A gripper's air piston carries a ring magnet for outside switches and a soft end stop. This piece holds both, between piston and rod. Length is measured from the piston's flat front face.

- Piston rod: a stud of just under 5 mm passes through, and a shoulder of 6.96 outer diameter clamps the piece against the piston.
- Magnet: bonded ring 15 x 10 x 5, brittle, next to the piston. It must not be clamped.
- End stop: urethane washer 8 x 14 x 2 on the side away from the piston. It has to stay on during assembly and touch before any metal does.
- All of it moves in a 16 mm bore without touching the wall.
- The 141 N of the opening stroke passes through, to the rod or to the washer.
- It must not short-circuit the magnet's field.
- 400 a year.

Aluminium 6061-T6 leaves the magnet's field alone, and a stepped round piece is simply turned and reamed from bar, then anodised.

Three steps do the three jobs. The spigot, 9.8 x 5.2, carries the magnet. It is 0.2 mm longer than the ring, so the clamping force runs through the aluminium and the magnet stays loose by that much. The flange, 15.6 x 1.8, keeps the magnet in and backs the washer, with 0.2 mm to the bore all round. The nose is 8.3 mm, so the 8 mm washer stretches over it and stays put. At 1.2 mm long it lets the washer stand 0.8 mm proud.

The rod's shoulder bears on a ring from 5.6 to 6.96 mm, 13.4 mm². 141 N gives 10.5 MPa there, which leaves the alloy most of its strength for the clamping force.

The model, in CadQuery:

```python
"""Magnet holder."""

import cadquery as cq

CHAMFER = 0.3
MAGNET_BORE = 10
MAGNET_L = 5
BUMPER_BORE = 8
HOLDER_D, HOLDER_FLANGE_T = 15.6, 1.8
HOLDER_NOSE_D, HOLDER_NOSE_L = BUMPER_BORE + 0.3, 1.2  # the bumper is stretched over it
HOLDER_SPIGOT_D, HOLDER_SPIGOT_L = MAGNET_BORE - 0.2, MAGNET_L + 0.2
HOLDER_L = HOLDER_SPIGOT_L + HOLDER_FLANGE_T + HOLDER_NOSE_L
STUD_D = 5

shoulder = HOLDER_L - HOLDER_NOSE_L
spigot = cq.Workplane("XY").circle(HOLDER_SPIGOT_D / 2).extrude(HOLDER_SPIGOT_L)
nose = cq.Workplane("XY", origin=(0, 0, shoulder)).circle(HOLDER_NOSE_D / 2).extrude(HOLDER_NOSE_L)
stud_hole = cq.Workplane("XY").circle(STUD_D / 2).extrude(HOLDER_L)

holder = (
    cq.Workplane("XY", origin=(0, 0, HOLDER_SPIGOT_L))
    .circle(HOLDER_D / 2)
    .extrude(HOLDER_FLANGE_T)
    .faces("<Z or >Z")
    .edges()
    .chamfer(CHAMFER)
    .union(spigot)
    .union(nose)
    .cut(stud_hole)
    .faces("<Z or >Z")
    .edges()
    .chamfer(CHAMFER)
)

result = holder
```
